Design the load-carrying shell of a battery cabinet, 85 x 430 x 573 mm outside. It lies flat on ledges under its two long edges, or stands on one long side. Datum: middle of the front opening; x across the 85, y rearward, z along the 430.

- This shell closes the side at x 42.5. A wrap-round cover closes the rest, with inner faces at x -41.5 and z ±214. M3 screws hold it on both long sides at x -34, y 40, 210, 380 and 550.
- Rack ears: M4 on both sides at x -34, y 60, 80, 100 and 120.
- Rear panel: its inner face lies at y 571.8, held by M4 screws at x ±25, z ±205.
- Two 18 kg trays slide inside, up to x -28.2; with the shelf between them they need 422 mm in z.
- Shelf, bulkhead and rail are joined to it permanently.

Joints must conduct to earth. 4,000 a year.

At 4,000 a year, a folded sheet needs no tool of its own. I use 1.2 mm galvanised steel, punched and folded, which also spot welds to the shelf and bulkhead. Powder goes only where it shows, so the laps stay bare and conduct.

The broad face is the floor. Two walls rise 83.4 mm to x -40.9, 0.6 short of the cover. Their outer faces are at z ±213.8, which leaves 0.2 mm of play to the cover and 425.2 mm inside.

At the rear each wall turns in a flange 72 mm wide and 16 deep, and the panel seats flat on it at y 571.8.

A 1.2 mm sheet holds too little thread, so all twenty screw points are holes for clinch nuts: 4.2 mm for M3, 5.4 for M4. An M4 nut's 7.9 mm body at x -34 ends at -30, 1.8 clear of the trays. Every bend has the same 1.2 mm inner radius, so the brake runs one set-up.

The part in build123d (millimetres):

```python
"""Pan."""

from math import radians, tan
from build123d import *

SIDES = (-1, 1)
X, Y, Z = Vector(1, 0, 0), Vector(0, 1, 0), Vector(0, 0, 1)
WIDTH, HEIGHT, DEPTH = 85, 430, 573
THICK = 1.2
THIN = 1.0
FLOOR_X = WIDTH / 2 - THICK
COVER_PLAY = 0.2  # on each wall of the pan
WALL_Z = HEIGHT / 2 - THIN - COVER_PLAY - THICK  # inner face of the pan's walls
PANEL_Y = DEPTH - THICK  # inner face of the rear panel
SEAT = 16
CLINCH = {3: (4.2, 6.3, 1.5), 4: (5.4, 7.9, 2)}  # self-clinching nuts: hole, body, height
SCREW_X, NUT_EDGE = -34, 6.9  # the walls' nuts stand clear of the trays, and so far from the edge
COVER_SCREW_Y = [40 + 170 * i for i in range(4)]  # flush
EAR_SCREW_Y = [60 + 20 * i for i in range(4)]  # M4 for rack ears; the rack's rails carry the weight
REAR_SCREWS = [(a * 25, b * 205) for a in SIDES for b in SIDES]
COVER_NUTS = [((SCREW_X, y, s * WALL_Z), -s * Z, 3) for s in SIDES for y in COVER_SCREW_Y]
PAN_NUTS = [((SCREW_X, y, s * WALL_Z), -s * Z, 4) for s in SIDES for y in EAR_SCREW_Y] + [((x, PANEL_Y - THICK, z), -Y, 4) for x, z in REAR_SCREWS]


def across(size, middle=0):
    return middle - size / 2, middle + size / 2


def slab(xs, ys, zs, mode=Mode.ADD):
    """A box between limits, in the open builder."""
    with Locations(tuple(sum(span) / 2 for span in (xs, ys, zs))):
        Box(*(abs(b - a) for a, b in (xs, ys, zs)), mode=mode)


def rod(at, way, d, length, mode=Mode.ADD):
    """A cylinder from a point, in the open builder."""
    with Locations(Plane(at, z_dir=way)):
        Cylinder(d / 2, length, align=(Align.CENTER, Align.CENTER, Align.MIN), mode=mode)


def holes(points, way, d, depth):
    for at in points:
        rod(at, way, d, depth, Mode.SUBTRACT)


def flange(heel, back, up, width, height, t, angle=90):
    """A bend of inner radius t, and its flange. heel: the middle of the outer corner; back: toward the parent face."""
    start = setback(t, angle)
    out, inward = (way.rotate(Axis.Z, -angle) for way in (-X, t * Y))
    with BuildSketch(Plane(heel, x_dir=back, z_dir=back.cross(up))) as section:
        with BuildLine():
            Polyline(start * out, height * out, height * out + inward, start * out + inward)
            RadiusArc(start * out + inward, (start, t), -t)
            Line((start, t), (start, 0))
            RadiusArc((start, 0), start * out, 2 * t)
        make_face()
    extrude(section.sketch, width / 2, both=True)


def setback(t, angle):
    """From a bend's heel to where the flat begins."""
    return 2 * t * tan(radians(angle / 2))


def nut_holes(nuts, t):
    for at, way, d in nuts:
        holes([at], -way, CLINCH[d][0], t)


bend, outer = 2 * THICK, WALL_Z + THICK
length = PANEL_Y - bend
with BuildPart() as pan:
    slab((FLOOR_X, WIDTH / 2), (0, length), across(2 * (outer - bend)))
    slab((FLOOR_X, WIDTH / 2), (length, DEPTH), across(2 * (outer - bend - THICK)))
    for s in SIDES:
        flange((WIDTH / 2, length / 2, s * outer), -s * Z, -X, length, WIDTH / 2 - SCREW_X + NUT_EDGE, THICK)
        flange((0, PANEL_Y, s * outer), -Y, -s * Z, 72, SEAT, THICK)  # seats the rear panel
    nut_holes(PAN_NUTS + COVER_NUTS, THICK)

result = pan.part
```
